A press bar is pushed by two module 2 racks, each 20 mm wide, one near either end. One shaft below them turns a pinion for each. Your job is the pinion.

The shaft is 15 mm in diameter and has a seat for a 5 x 5 x 25 key at each pinion. It turns at 23 rpm with 22 N m. We want the bar to move at 45 mm/s or more and to push with at least 1 kN. The shaft's height will be set to suit your pitch circle.

When the load sits at one end of the bar, one pinion takes nearly all of it, 1.5 kN at the peak. The pinion must not creep along the shaft, and it must come off for service. Grease by hand, indoors. 24 a year.

Speed and force pull the pitch radius opposite ways. 45 mm/s at 23 rpm asks for at least 18.7 mm, and 1 kN from 22 N m allows at most 22. Twenty teeth of module 2 give 20 mm: about 48 mm/s and 1.1 kN.

The face is 20 wide, like the rack. At 1.5 kN the tooth root sees 1,500 / (20 × 2 × 0.32) = 117 MPa. I make it in C45 and induction harden the teeth against wear.

The key carries 30 N m, which presses its flank with about 100 MPa. It is 25 long, so a hub brings the pinion to 32. That also gives room for an M6 set screw, a quarter turn from the keyway, to stop it creeping.

The hub is 30 in diameter, under the 35 of the tooth roots, so the hob runs out freely. The blank is turned, hobbed and broached. The bore is ground after hardening.

The part in build123d (millimetres):

```python
"""Stroke pinion."""

import math
from collections import namedtuple
from build123d import *

RIGHT = (1, 0, 0)
REAR = (0, 1, 0)
FRONT = (0, -1, 0)
UP = (0, 0, 1)
SIDES = (-1, 1)
PITCH = {4: 0.7, 5: 0.8, 6: 1.0, 8: 1.25, 10: 1.5, 12: 1.75, 16: 2.0, 20: 1.5}  # M20x1.5 is the conduit thread of EN 60423
KEYS = {14: (5, 5, 3.0, 2.3), 15: (5, 5, 3.0, 2.3), 20: (6, 6, 3.5, 2.8), 25: (8, 7, 4.0, 3.3)}  # DIN 6885 by shaft: width, height, depth in shaft and in hub
LEAD_IN = 0.5
Drilled = namedtuple("Drilled", "at along d depth tap blind sink ream", defaults=(False, False, 0, False))
Wheel = namedtuple("Wheel", "teeth face bore hub length")
MODULE, BACKLASH = 2, 0.16
TOOTH_PITCH = math.pi * MODULE
STROKE_PINION = Wheel(20, 20, 15, 30, 32)


def polar(radius, angle):
    return radius * math.cos(math.radians(angle)), radius * math.sin(math.radians(angle))


def facing(at, way, x_way=None):
    """A place whose z axis points along way."""
    return Plane(at, x_dir=x_way or (REAR if abs(way[0]) > 0.9 else Vector(RIGHT) - Vector(way) * way[0]), z_dir=way).location


def tapped(at, along, size, depth, blind=False):
    return Drilled(at, along, size, depth, True, blind)


def hole_section(hole):
    """Half the section of a drilled hole, as radius and depth."""
    r = hole.d / 2
    mouth = [(hole.sink / 2, 0), (r, hole.sink / 2 - r)] if hole.sink else [(r, 0)]
    if not (hole.tap and hole.blind):
        return [(0, 0), *mouth, (r, hole.depth), (0, hole.depth)]
    core, floor = round(hole.d - PITCH[hole.d], 1) / 2, hole.depth + 3 * PITCH[hole.d]
    return [(0, 0), *mouth, (r, hole.depth), (core, hole.depth), (core, floor), (0, floor + 0.6 * core)]


def turn(section, mode=Mode.ADD):
    """Revolves a half section of (radius, z) about z."""
    with BuildSketch(Plane.XZ) as half:
        Polygon(*section, align=None)
    return revolve(half.sketch, Axis.Z, mode=mode)


def drill(holes):
    cutters = [facing(hole.at, hole.along) * turn(hole_section(hole), Mode.PRIVATE) for hole in holes]
    if cutters:
        add(cutters, mode=Mode.SUBTRACT)


def block(xs, ys, zs, radius=0, mode=Mode.ADD):
    """A box between limits, with its edges rounded."""
    with BuildPart(mode=Mode.PRIVATE) as box:
        with Locations((xs[0], ys[0], zs[0])):
            Box(xs[1] - xs[0], ys[1] - ys[0], zs[1] - zs[0], align=Align.MIN)
        if radius:
            fillet(box.edges(), radius)
    add(box.part, mode=mode)


def about(size, middle=0):
    return middle - size / 2, middle + size / 2


def keyway(d, zs):
    wide, _, _, deep = KEYS[d]
    block((0, d / 2 + deep), about(wide), zs, mode=Mode.SUBTRACT)


def wheel_section(wheel, tip_d):
    """The turned blank of a pinion or sprocket: the rim on z = 0, the hub above it."""
    bore, hub, c = wheel.bore / 2, wheel.hub / 2, LEAD_IN
    return [(bore + c, 0), (tip_d / 2, 0), (tip_d / 2, wheel.face), (hub, wheel.face), (hub, wheel.length - c),
            (hub - c, wheel.length), (bore + c, wheel.length), (bore, wheel.length - c), (bore, c)]


def set_screw_hole(wheel):
    return tapped((0, wheel.hub / 2, (wheel.face + wheel.length) / 2), FRONT, 6, (wheel.hub - wheel.bore) / 2 + 1)


def pinion_tip_d(wheel):
    return MODULE * (wheel.teeth + 2)


wheel = STROKE_PINION

pitch_r, pressure = MODULE * wheel.teeth / 2, math.radians(20)
base, root, tip = pitch_r * math.cos(pressure), pitch_r - 1.25 * MODULE, pitch_r + 1.05 * MODULE

def half_gap(r):
    roll = math.acos(min(base / r, 1))
    return math.degrees((TOOTH_PITCH / 2 + BACKLASH) / (2 * pitch_r) + math.tan(roll) - roll - math.tan(pressure) + pressure)

radii = [base + (tip - base) * (k / 5) ** 1.5 for k in range(6)]
with BuildPart() as piece:
    turn(wheel_section(wheel, pinion_tip_d(wheel)))
    with BuildSketch(mode=Mode.PRIVATE) as gap:
        with BuildLine():
            low, high = [Spline(*[polar(r, s * half_gap(r)) for r in radii]) for s in SIDES]
            Polyline(low @ 0, polar(root, -half_gap(base)), polar(root, half_gap(base)), high @ 0)
            Polyline(low @ 1, (tip + 1, 0), high @ 1)
        make_face()
    with BuildSketch():
        with PolarLocations(0, wheel.teeth, 180 / wheel.teeth):
            add(gap.sketch)
    extrude(amount=wheel.face, dir=UP, mode=Mode.SUBTRACT)
    keyway(wheel.bore, (0, wheel.length))
    drill([set_screw_hole(wheel)])

result = piece.part
```
